This part closes the outer end of a drone's slide-in battery, and shows four charge lamps and a soft key. Its mouth goes 5 mm over the case's end, where only the two side walls run on, 85 mm across their outsides and 35.4 mm high, while the case's top and bottom stop at the mouth; behind it a circuit board's face lies 6.6 mm inside the mouth and needs 8 mm for components, followed by a 0.8 mm guard plate of 83 × 34 mm and the key's 1 mm flange, 22 mm across. Across the width from the centre, the lamps lie at -26, -17, -8 and 1 mm and the 13 mm key at 21 mm; a latch tongue passes 19.8 mm below the centre. The material must resist flame, and 24,000 are needed a year.

A lithium pack at this volume calls for moulded, flame-retardant PC-ABS. The cap is an open box, so it leaves a simple two-part mould, with 0.55° of draft and the parting on the rim.

The stack sets the depth: 6.6 + 8 + 0.8 + 1 = 16.4 mm to the inner face, and a 1.6 mm front makes it 18 mm. The mouth is 85.3 × 35.9 mm inside, which leaves a thin gap for adhesive along the two side walls; above and below, the rim only butts against the case. Outside it measures 89 × 39 mm. Half the height is 19.5 mm, so the latch tongue passes 0.3 mm below.

Two ribs, 1 mm high, hold the guard plate off the front by the thickness of the key's flange, so the key is trapped but not squeezed. The lamps show through four slots of 2 × 9 mm. The key has a 13.6 mm hole, 0.3 mm clear all round.

The part in build123d (millimetres):

```python
"""End cap."""

import math
from functools import cache
from build123d import *

CASE_W = 85
CASE_H = 38.4
CASE_WALL = 1.5
CAP_L, CAP_W, CAP_H, CAP_WALL = 18, 89, 39, 1.6
GAUGE_YS, GAUGE_SLOT, BUTTON_Y, BUTTON_D = (-26, -17, -8, 1), (2, 9), 21, 13
MONITOR_SIZE = (83, 34)
KEY_FLANGE = 1
X = Vector(1, 0, 0)
Z = Vector(0, 0, 1)
ADD = Mode.ADD
CUT = Mode.SUBTRACT
SIDES = (1, -1)


def outline(corners, plane=Plane.XY):
    """A polygon; a corner's third number is its radius."""
    area = sum(a[0] * b[1] - b[0] * a[1] for a, b in zip(corners, [*corners[1:], corners[0]]))
    with BuildSketch(plane) as sketch:
        Polygon(*(c[:2] for c in (corners if area > 0 else corners[::-1])), align=None)
        for radius in sorted({c[2] for c in corners if len(c) > 2 and c[2]}):
            vertices = sketch.vertices()
            fillet([min(vertices, key=lambda v: math.dist((v.X, v.Y), c[:2])) for c in corners if c[2:] == (radius,)], radius)
    return sketch.sketch


def oblong(xs, ys, radius=0):
    return [(xs[0], ys[0], radius), (xs[1], ys[0], radius), (xs[1], ys[1], radius), (xs[0], ys[1], radius)]


def span(width, middle=0):
    return middle - width / 2, middle + width / 2


def prism(corners, zs, draft=0, mode=ADD):
    """Extrudes an outline from the first height to the second; draft narrows it on the way."""
    if zs[1] < zs[0]:
        sketch = outline([(c[0], -c[1], *c[2:]) for c in corners], Plane((0, 0, zs[0]), X, -Z))
    else:
        sketch = outline(corners, Plane.XY.offset(zs[0]))
    extrude(sketch, abs(zs[1] - zs[0]), taper=draft, mode=mode)


def pad(xs, ys, zs, radius=0, draft=0, mode=ADD):
    prism(oblong(xs, ys, radius), zs, draft, mode)


def boss(d, spots, way, length, draft=0, mode=ADD):
    """A round boss from each spot along way."""
    planes, tip = [Plane(spot, z_dir=way) for spot in spots], d / 2 - length * math.tan(math.radians(draft))
    add([Solid.make_cone(d / 2, tip, length, plane) if draft else Solid.make_cylinder(d / 2, length, plane) for plane in planes], mode=mode)


def drill(d, spots, way, depth, draft=0):
    boss(d, spots, way, depth, draft, CUT)


def cap_room():
    with BuildPart() as room:
        pad(span(CASE_W + 0.3), span(CASE_H - 2 * CASE_WALL + 0.5), (0, CAP_L - CAP_WALL), 0, 0.55)
        fillet(room.edges().filter_by(lambda edge: edge.center().Z > 1), CASE_WALL / 2)
    return room.part


def gauge_openings(zs, button):
    for y in GAUGE_YS:
        pad(span(GAUGE_SLOT[0], y), span(GAUGE_SLOT[1]), zs, 0.8, mode=CUT)
    drill(button, [(BUTTON_Y, 0, zs[0])], Z, zs[1] - zs[0])


@cache
def make_end_cap():
    """Its mouth lies on z = 0, its face looks up z."""
    with BuildPart() as cap:
        pad(span(CAP_W), span(CAP_H), (0, CAP_L), 2, 0.55)
        chamfer(cap.edges().group_by(Axis.Z)[-1], 0.8)
        add(cap_room(), mode=CUT)
        for side in SIDES:  # ribs for the guard plate
            pad(span(MONITOR_SIZE[0] - 6), span(1.2, side * 13), (CAP_L - CAP_WALL, CAP_L - CAP_WALL - KEY_FLANGE))
        gauge_openings((CAP_L - CAP_WALL, CAP_L), BUTTON_D + 0.6)
    return cap.part


result = make_end_cap()
```
